An underwater vehicle's two side plates stand 116 mm apart, and this piece ties them together below the hull. The battery must also come out downward through it. Datum: centreline, and mm aft of the bow ring.
- M4 screws come through the side plates at 99 and 246 and reach 17 mm inward.
- The battery, 66 wide and 145 long, drops straight down, centred at 171. A foam pad, 50 wide and 2 thick, is stuck to its front end and comes out with it.
- The plates push or pull on it with up to 30 N when a lift thruster runs.
- Its neighbours leave it the height from 15 to 32 mm above ground; the screws lie at 24.
- At 159 and 216, nuts and bolts of trim weights stand 7 mm inward from the side plates, at the same height.
- Fresh and sea water. 500 a year.

A flat tie with a hole in it is router work, so I cut it from 8 mm HDPE sheet, which needs no coating in the sea.

Threads in the edge of soft plastic would strip with repeated use. Each screw therefore runs in a 4.5 mm edge hole, 19 mm deep, into an A4 stainless steel cross dowel 12 mm from the edge, which the screw's 17 mm pass fully.

The hatch is 69 x 148 mm, 1.5 mm clear of the bare battery on each side. The foam pad in front reaches to 96.5, 0.5 mm over the hatch's edge at 97, so as drawn it catches. Pushing the battery aft is no cure: its square corners meet the hatch's rounded ones after 0.9 mm. The front edge must move to 95, which makes the hatch 69 x 150 mm, centred at 170, and clears the pad by 1.5 mm. As drawn, the hatch leaves only 12 mm of plate in front, so a tongue 64 mm wide runs forward to 71 and makes that bar 26 mm deep; the longer hatch leaves 10 and 24 mm. The plate meets the side plates along two 28 mm lengths at each side, round the screws. Between them it narrows to 84 mm, clear of the trim weights' nuts, with 7.5 mm beside the hatch, which is ample for 30 N.

CAD program (build123d, mm):

```python
"""Belly plate. x from the centreline, y aft from the bow ring's front face; z = 0 is the plate's underside, 20 mm above ground."""

from build123d import *

CLEAR = {2: 2.4, 2.5: 2.7, 3: 3.4, 4: 4.5, 6: 6.6}
PLATE_T, PLATE_X = 8, 58
PLATE_CORNER, PLATE_ROOT = 5, 3.5
BELLY_Y = (85, 260)
BELLY_SCREW_Y = (99, 246)
BELLY_ARM, BELLY_WAIST, BELLY_TONGUE, BELLY_TONGUE_Y = 28, 84, 64, 71
HATCH_SIZE, HATCH_Y = (69, 148), 171  # the battery comes out through the belly plate
BELLY_DOWEL_X, BELLY_HOLE = 46, 19
CLOSE_FIT = 0.1
DOWEL_D = 6
SIDES = (1, -1)
BASE = (Align.CENTER, Align.CENTER, Align.MIN)
BELLY_DOWELS = [(side * BELLY_DOWEL_X, y) for y in BELLY_SCREW_Y for side in SIDES]


def outline(points, plane=Plane.XY):
    """A closed sketch through (x, y) or (x, y, corner radius)."""
    corners = [p[:2] for p in points]
    if sum(a[0] * b[1] - a[1] * b[0] for a, b in zip(corners, corners[1:] + corners[:1])) < 0:
        corners.reverse()
    with BuildSketch(plane) as sketch:
        Polygon(*corners, align=None)
        for x, y, radius in (p for p in points if len(p) > 2):
            fillet(sketch.vertices().sort_by_distance((x, y, 0))[0], radius)
    return sketch.sketch


def mirrored(points):
    return [*points, *[(-p[0], *p[1:]) for p in reversed(points)]]


def rod(d, start, end, mode=Mode.ADD):
    start, end = Vector(start), Vector(end)
    with Locations(Plane(start, z_dir=end - start)):
        Cylinder(d / 2, (end - start).length, align=BASE, mode=mode)


def hole(d, start, end):
    rod(d, start, end, Mode.SUBTRACT)


def belly_plate_sketch():
    (front, rear), c, r = BELLY_Y, PLATE_CORNER, PLATE_ROOT
    with BuildSketch() as sketch:
        add(outline(mirrored([(BELLY_TONGUE / 2, BELLY_TONGUE_Y, r), (BELLY_TONGUE / 2, front, r), (PLATE_X, front), (PLATE_X, front + BELLY_ARM), (BELLY_WAIST / 2, front + BELLY_ARM, c),
                              (BELLY_WAIST / 2, rear - BELLY_ARM, c), (PLATE_X, rear - BELLY_ARM), (PLATE_X, rear)])))
        with Locations((0, HATCH_Y)):
            RectangleRounded(*HATCH_SIZE, r, mode=Mode.SUBTRACT)
    return sketch.sketch


with BuildPart() as plate:
    extrude(belly_plate_sketch(), PLATE_T)
    with Locations(*BELLY_DOWELS):
        Hole((DOWEL_D + CLOSE_FIT) / 2)
    for side in SIDES:
        for y in BELLY_SCREW_Y:
            hole(CLEAR[4], (side * PLATE_X, y, PLATE_T / 2), (side * (PLATE_X - BELLY_HOLE), y, PLATE_T / 2))

result = plate.part
```
